Close the open nose of a robot's sensor head and hold an ultrasonic detector in it. Datum: the detector's axis and the plate's outer face.

The opening, between two plastic shells, is 79.6 mm wide at the plate's outer face. Its floor is 44.2 mm below the axis with small bevelled corners, its flanks are straight up to 2 mm above the axis, and an arch closes it 42.6 mm above. Two hollow posts in the lower shell end 37 mm below the axis, 24 mm to each side and 14 mm behind the face; 2.9 mm tapping screws come up through them and stand 10 mm out.

The detector weighs 140 g. It is 42 mm across and 62 mm long, with a 48 mm flange that rests on the outside, and has an M3 thread in its side, 12 mm behind the flange. If the nose is knocked sideways, the head gives way at about 16 N. Indoor use, visible face, 150 a year.

Face, holder and foot make one piece that is thick in some places and thin in others. Printed PA12 allows that without a tool, and 150 a year wouldn't repay one.

The face is 3 mm thick and follows the opening with a gap of 0.5 mm at the arch, 0.7 mm at the flanks and 1.1 mm at the floor, so paint and the shells' scatter don't jam it.

Behind it a sleeve holds the detector: 49 mm outside, 42.4 mm inside, and reaching 18 mm back. Its wall of about 3 mm is ample for 140 g and a 16 N knock. One M3 screw goes through the top of the sleeve into the detector's side, on a small flat cut for its head. It stops the detector from sliding out or turning, and can't be seen from outside.

A foot, 60 mm wide and 11 mm high, rests on the shell's two posts. Tapping screws enter it from below through 2.3 mm pilot holes, so the visible face has no screws.

CAD program (FreeCAD, mm):

```python
"""Nose plate. X points back into the head and Z up; the outer face lies at x = -280, the detector's axis at y = 0, z = 20."""

import math
import FreeCAD as App
import Part
from FreeCAD import Vector


def sin(angle):
    return math.sin(math.radians(angle))


def cos(angle):
    return math.cos(math.radians(angle))


def tan(angle):
    return math.tan(math.radians(angle))


WALL = 2.5
DRAFT = 1
CLEAR = {3: 3.4}
PILOT = 2.3
NOSE, HEAD_FRONT = -280, 58
HEAD_ROWS = [(NOSE, 42, -26, 8, 22, 65)]  # x, half width, underside, its bevel, shoulder, crown
HEAD_SEAM = [(HEAD_FRONT + 5, 26), (-34, 26), (-115, -39), (NOSE - 5, -14)]
LENS_Z = 20
DETECTOR_D = 42
NOSE_SCREWS, NOSE_FOOT_Z, DETECTOR_SCREW_X = [(-266, 24), (-266, -24)], -17, -268
UP = Vector(0, 0, 1)
DOWN = Vector(0, 0, -1)
RIGHT = Vector(1, 0, 0)


def at(points, z):
    return [(x, y, z) for x, y in points]


def rods(places, diameter, length, way=UP):
    return [Part.makeCylinder(diameter / 2, length, Vector(*place), way) for place in places]


def mirrored(points):
    """An outline that is symmetric about Y, from its right half."""
    return [*points, *[(-p[0], *p[1:]) for p in reversed(points)]]


def seam_at(x):
    (x0, z0), (x1, z1) = next((a, b) for a, b in zip(HEAD_SEAM, HEAD_SEAM[1:]) if x >= b[0])
    return z0 + (z1 - z0) * (x - x0) / (x1 - x0)


def spline(points, start, end):
    """A smooth cubic through the points, one unit of parameter apart, with the given end derivatives."""
    last = len(points) - 1
    # a third of the derivative at each point
    thirds = [start * (1 / 3), *[Vector() for _ in points[1:-1]], end * (1 / 3)]
    for _ in range(60):
        for i in range(1, last):
            thirds[i] = (points[i + 1] - points[i - 1] - thirds[i - 1] - thirds[i + 1]) * 0.25
    poles = [points[0], points[0] + thirds[0]]
    for i in range(1, last):
        poles.append((points[i] + thirds[i]) * 2 - (points[i + 1] - thirds[i + 1]))
    poles += [points[last] - thirds[last], points[last]]
    curve = Part.BSplineCurve()
    curve.buildFromPolesMultsKnots(poles, [4] + [1] * (last - 1) + [4], [float(i) for i in range(last + 1)], False, 3)
    return curve


def head_section(x, half, bottom, bevel, shoulder, crown):
    """The cover's section, whose walls lean in from the seam."""
    lean = tan(DRAFT)
    wide = lambda z: half - lean * (z - seam_at(x))
    tub = [Vector(x, y, z) for y, z in mirrored([(-wide(shoulder), shoulder), (-wide(bottom + bevel), bottom + bevel), (bevel - wide(bottom + bevel), bottom)])]
    arch = []
    for a in range(0, 181, 18):
        z = shoulder + (crown - shoulder) * abs(sin(a)) ** 0.85
        arch.append(Vector(x, wide(z) * math.copysign(abs(cos(a)) ** 0.85, cos(a)), z))
    start, end = [Vector(0, -lean, way) * (0.4 * (crown - shoulder)) for way in (1, -1)]
    return Part.Wire([spline(arch, start, end).toShape(), *Part.makePolygon(tub).Edges])


_, half, bottom, bevel, shoulder, crown = HEAD_ROWS[0]
inset = WALL + 0.4
plate = Part.Face(head_section(NOSE, half - inset, bottom + inset, bevel - 0.6 * inset, shoulder, crown - inset)).extrude(RIGHT * 3)
tube = rods([(NOSE + 1, 0, LENS_Z)], DETECTOR_D + 7, 17, RIGHT)
foot = Part.makeBox(NOSE_SCREWS[0][0] + 6 - (NOSE + 1), 60, 11, Vector(NOSE + 1, -30, NOSE_FOOT_Z))
part = plate.multiFuse([*tube, foot]).removeSplitter()

holes = [
    *rods([(NOSE, 0, LENS_Z)], DETECTOR_D + 0.4, 30, RIGHT),
    *rods(at(NOSE_SCREWS, NOSE_FOOT_Z), PILOT, 11, UP),
    *rods([(DETECTOR_SCREW_X, 0, LENS_Z + DETECTOR_D)], CLEAR[3], DETECTOR_D, DOWN),
    *rods([(DETECTOR_SCREW_X, 0, LENS_Z + DETECTOR_D / 2 + 3)], 7, 2, UP),
]
for hole in holes:
    part = part.cut(hole)

result = part.removeSplitter()
Part.show(result)
```
